- Fixed axle for a 250 mm rail wheel of a loading robot; the wheel turns on it.
- Datum: the wheel's middle.
- Wheel: two taper roller bearings 30208, bore 40 mm, with the backs of their inner rings 21 mm to each side. A 6 mm spacer between the inner rings sets the preload, however tight they are clamped.
- Shaft seals 60 x 80 x 8 sit in the wheel, 25 to 33 mm to each side. The outer one runs on the axle, the inner one on the sleeve.
- Fork: two cheeks, each from 45 to 75 mm out, bored 60 mm in line. The outer cheek has four M8 threads on an 80 mm circle.
- In the inner cheek stands a loose sleeve, 60 outside and 35 inside, from 21 to 75 mm. It must be clamped against the bearing.
- Loads: 18 kN from the rail, and 5.7 kN sideways at the wheel's rim.
- The axle must go in and out from the outer side. Outdoors; 240 a year.

Everything enters from one side, so the diameters fall from the outer end: a 100 mm flange, 60 in the outer cheek, 40 under the bearings, 35 in the sleeve. The flange's four screws keep the axle from turning and take the side thrust.

The bearing seat ends 0.5 mm short of the inner ring's back, and the nose 0.5 mm short of the sleeve. An M10 thread in the nose can thus pull the sleeve tight on the bearings.

The nose is the weakest place. Side thrust adds 5.7 x 125 / 120 = 5.9 kN to the cheek's 9 kN. At the nose's shoulder that gives 14,900 x 39.5 / 4,209 = 140 MPa. I choose 42CrMo4, with a 1.2 mm radius in the shoulders.

It is turned and drilled, and the three seats are ground between centres so that they run true to each other. For this the flange's face has a 4 mm centre hole, and the thread's mouth a 60 degree countersink, 13 mm wide: without them the grinder's points would have no cone to bear in. The 60 mm seat is plunge-ground, as feed marks would pump grease past the seal. The bearing seat is 0.015 mm over size for a light press fit.

CAD program (CadQuery, mm):

```python
"""Wheel axle. Pressed through both cones while the sleeve backs them; it rests in both cheeks of the fork, and its flange is screwed to the outer one. The wheel's middle is z = 0."""

import math
import cadquery as cq

LEAD_IN = 1
PITCH = {4: 0.7, 5: 0.8, 6: 1, 8: 1.25, 10: 1.5, 12: 1.75, 16: 2, 20: 2.5}
TAP_DRILL = {4: 3.3, 5: 4.2, 6: 5, 8: 6.8, 10: 8.5, 12: 10.2, 16: 14, 20: 17.5}
CLEAR = {4: 4.5, 5: 5.5, 6: 6.6, 8: 9, 10: 11, 12: 13.5, 16: 17.5, 20: 22}
TIGHT = 0.015
ROOT_RADIUS = 1.2  # in the shoulders of loaded pins
BEARING_BORE, BEARING_WIDTH = 40, 19.75
CIRCLIP = 2.5
COLLAR = 60
PIN_SCREW = 10
SHIM = 0.5
CARRIER_FACE = 75
AXLE_FLANGE, AXLE_CIRCLE, AXLE_NOSE = (100, 10), 80, 35
CONE_BACK = CIRCLIP / 2 + BEARING_WIDTH

low = SHIM - CARRIER_FACE
end = CARRIER_FACE - CONE_BACK
top = CARRIER_FACE + AXLE_FLANGE[1]

nose = (AXLE_NOSE - 0.03) / 2
seat = (BEARING_BORE + TIGHT) / 2
collar = (COLLAR - 0.03) / 2
flange = AXLE_FLANGE[0] / 2

# The turned body, with its lead-ins and root radii
axle = (
    cq.Workplane("XZ")
    .moveTo(0, low)
    .lineTo(nose - LEAD_IN, low)
    .lineTo(nose, low + LEAD_IN)
    .lineTo(nose, low + end - ROOT_RADIUS)
    .tangentArcPoint((ROOT_RADIUS, ROOT_RADIUS))
    .lineTo(seat - LEAD_IN, low + end)
    .lineTo(seat, low + end + LEAD_IN)
    .lineTo(seat, CONE_BACK - ROOT_RADIUS)
    .tangentArcPoint((ROOT_RADIUS, ROOT_RADIUS))
    .lineTo(collar - LEAD_IN, CONE_BACK)
    .lineTo(collar, CONE_BACK + LEAD_IN)
    .lineTo(collar, CARRIER_FACE - ROOT_RADIUS)
    .tangentArcPoint((ROOT_RADIUS, ROOT_RADIUS))
    .lineTo(flange - LEAD_IN, CARRIER_FACE)
    .lineTo(flange, CARRIER_FACE + LEAD_IN)
    .lineTo(flange, top - LEAD_IN)
    .lineTo(flange - LEAD_IN, top)
    .lineTo(0, top)
    .close()
    .revolve(360, (0, 0, 0), (0, 1, 0))
)

# A blind hole is drilled three pitches past its thread; a 60 degree centre is in the thread's mouth
core = TAP_DRILL[PIN_SCREW] / 2
depth = 22
deep = depth + 3 * PITCH[PIN_SCREW]
mouth = 13 / 2
cone = (mouth - PIN_SCREW / 2) / math.tan(math.radians(30))
thread = (
    cq.Workplane("XZ")
    .polyline([
        (0, low),
        (mouth, low),
        (PIN_SCREW / 2, low + cone),
        (PIN_SCREW / 2, low + depth),
        (core, low + depth),
        (core, low + deep),
        (0, low + deep + 0.6 * core),
    ])
    .close()
    .revolve(360, (0, 0, 0), (0, 1, 0))
)
axle = axle.cut(thread)

# Screw holes through the flange
axle = (
    axle.copyWorkplane(cq.Workplane("XY", origin=(0, 0, top)))
    .polarArray(AXLE_CIRCLE / 2, 45, 360, 4)
    .hole(CLEAR[8])
)

# A 60 degree centre for grinding, in the flange
d, wide = 4, 8.5
cone = (wide - d) / 2 / math.tan(math.radians(30))
deep = cone + 1.25 * d
centre = (
    cq.Workplane("XZ")
    .polyline([
        (0, top - deep - 0.3 * d),
        (d / 2, top - deep),
        (d / 2, top - cone),
        (wide / 2, top),
        (0, top),
    ])
    .close()
    .revolve(360, (0, 0, 0), (0, 1, 0))
)
axle = axle.cut(centre)

result = axle
```
